In an RJ45 socket, this spring presses on one blade of the plug with at least 1 N and carries 0.3 A to the circuit board. From the board's top and the panel's front, its tail passes a 0.56 x 0.36 hole in a plastic plate (height 0.8 to 1.7) at depth 13.6, then a 1 mm hole in the 1.6 board, where it is soldered; its tip rests under a stop at height 5.9, in a guide slot 0.58 wide between depths 8.5 and 10.2, and the plug pushes it down by 0.5 to 1.1. Its neighbours stand 1.02 to each side, the space begins at depth 2.5, and 1,280,000 are needed a year.

Over a million a year means stamping and forming on a reel: phosphor bronze in spring temper, 0.4 thick and 0.6 wide, plated with gold over nickel.

The stroke decides the shape. A 7.3 arm fixed at its root and bent by 1.1 would see 1.5 x 110,000 x 0.4 x 1.1 / 7.3² = 1,360 MPa, too much for bronze. I therefore bend the contact into a hairpin: from the tail, a leg runs almost 11 forwards, turns up at depth 2.9 and comes back as the arm, rising at 24 degrees. The leg bends too and relieves the arm. The inside radii are 0.8, twice the thickness.

At 21 degrees, the arm's tip would only touch the stop, without pressing on it, and the contact would miss its 1 N. Under a blade at depth 8.5, where the guide slot begins, the contact gives 0.65 per newton: 0.14 in the arm, 0.27 in the hairpin's bend and 0.24 in the leg. A stroke of 0.5 would therefore yield only 0.5 / 0.65 = 0.77 N. I form the arm 3 degrees steeper, at 24: free, as the program draws it, its tip reaches a height of 6.25, and the stop holds it down by 0.35. Under the blade, that adds 5.6 x sin 3° = 0.29 to the stroke, and the force becomes 0.79 / 0.65 = 1.2 N. At the full stroke it is 1.39 / 0.65 = 2.1 N, with 2.1 x 5.6 / 0.016 = 740 MPa in the bend. This is about the yield strength of CuSn8 in spring temper, so samples must still press with 1 N after repeated plugging.

The arm narrows to 0.48, which leaves 0.05 a side in the guide slot. Barbs on the tail bite 0.1 into each end of the plate's hole and hold the contact until it is soldered. The tail is pointed and shows 1.4 below the board.

CAD program (CadQuery, mm):

```python
"""Short contact."""

from math import cos, radians, sin, tan
import cadquery as cq

TAIL = 3  # solder tails below the board's top
JACK_H = 15
JACK_Y = 17.5
CONTACT_T = 0.4
CONTACT_W = 0.6
CONTACT_R = 0.8
CONTACT_PRELOAD = 3  # degrees: the arm is drawn free, and the stop presses it down to ARM_ANGLE
CONTACT_FRONT, CONTACT_Z, CONTACT_SLOPE, CONTACT_RISE = 2.9, 0.8, 10, 2.3  # the leg slopes down to the hairpin
ARM_L, ARM_W, ARM_ANGLE, ARM_NECK = 7.3, 0.48, 21, (3.55, 3.7)  # the arm narrows to the plug's slots
SHORT_Y = 13.6
BARB = 0.08
TAIL_POINT, TAIL_BARB = 0.15, [(CONTACT_W / 2, 0.9), (CONTACT_W / 2 + BARB, 1.3), (CONTACT_W / 2, 1.3)]


def symmetric(half):
    """Corners on both sides of u = 0, from those on the right."""
    return [(-u, v) for u, v in reversed(half)] + half


def sides(line, thickness):
    """The sharp corners to the left and to the right of a sheet's middle line."""
    points = [cq.Vector(*p) for p in line]
    steps = [(b - a).normalized() for a, b in zip(points, points[1:])]
    normals = [cq.Vector(-d.y, d.x) for d in steps]
    left, right = [], []
    for p, n0, n1 in zip(points, normals[:1] + normals, normals + normals[-1:]):
        miter = (n0 + n1) * (thickness / 2 / (1 + n0.dot(n1)))
        left.append(p + miter)
        right.append(p - miter)
    return left, right


def leg_z(y):
    """The height of a contact's sloping leg, on its middle line."""
    return CONTACT_Z + (y - CONTACT_FRONT) * tan(radians(CONTACT_SLOPE))


def contact_line(tail_y):
    z, angle = CONTACT_Z + CONTACT_RISE, radians(ARM_ANGLE + CONTACT_PRELOAD)
    return [(tail_y, -TAIL), (tail_y, leg_z(tail_y)), (CONTACT_FRONT, CONTACT_Z), (CONTACT_FRONT, z),
            (CONTACT_FRONT + ARM_L * cos(angle), z + ARM_L * sin(angle))]


tail_y = SHORT_Y

w = CONTACT_W / 2
left, right = sides(contact_line(tail_y), CONTACT_T)
contact = (
    cq.Workplane("YZ", origin=(-w, 0, 0))
    .polyline(left + right[::-1])
    .close()
    .extrude(CONTACT_W)
)

# the tail bends to the left, the hairpin to the right
for inside, outside in [(left[1], right[1]), (right[2], left[2]), (right[3], left[3])]:
    for corner, radius in [(inside, CONTACT_R), (outside, CONTACT_R + CONTACT_T)]:
        contact = contact.edges(cq.selectors.NearestToPointSelector((0, corner.x, corner.y))).fillet(radius)

# pointed tail and narrow arm
front = (
    cq.Workplane("XZ")
    .polyline(symmetric([(w - TAIL_POINT, -TAIL), (w, TAIL_POINT - TAIL), (w, ARM_NECK[0]),
                         (ARM_W / 2, ARM_NECK[1]), (ARM_W / 2, JACK_H)]))
    .close()
    .extrude(-JACK_Y)
)
barbs = (
    cq.Workplane("XZ", origin=(0, tail_y + CONTACT_T / 2, 0))
    .polyline(symmetric(TAIL_BARB))
    .close()
    .extrude(CONTACT_T)
)

result = contact.intersect(front).union(barbs)
```
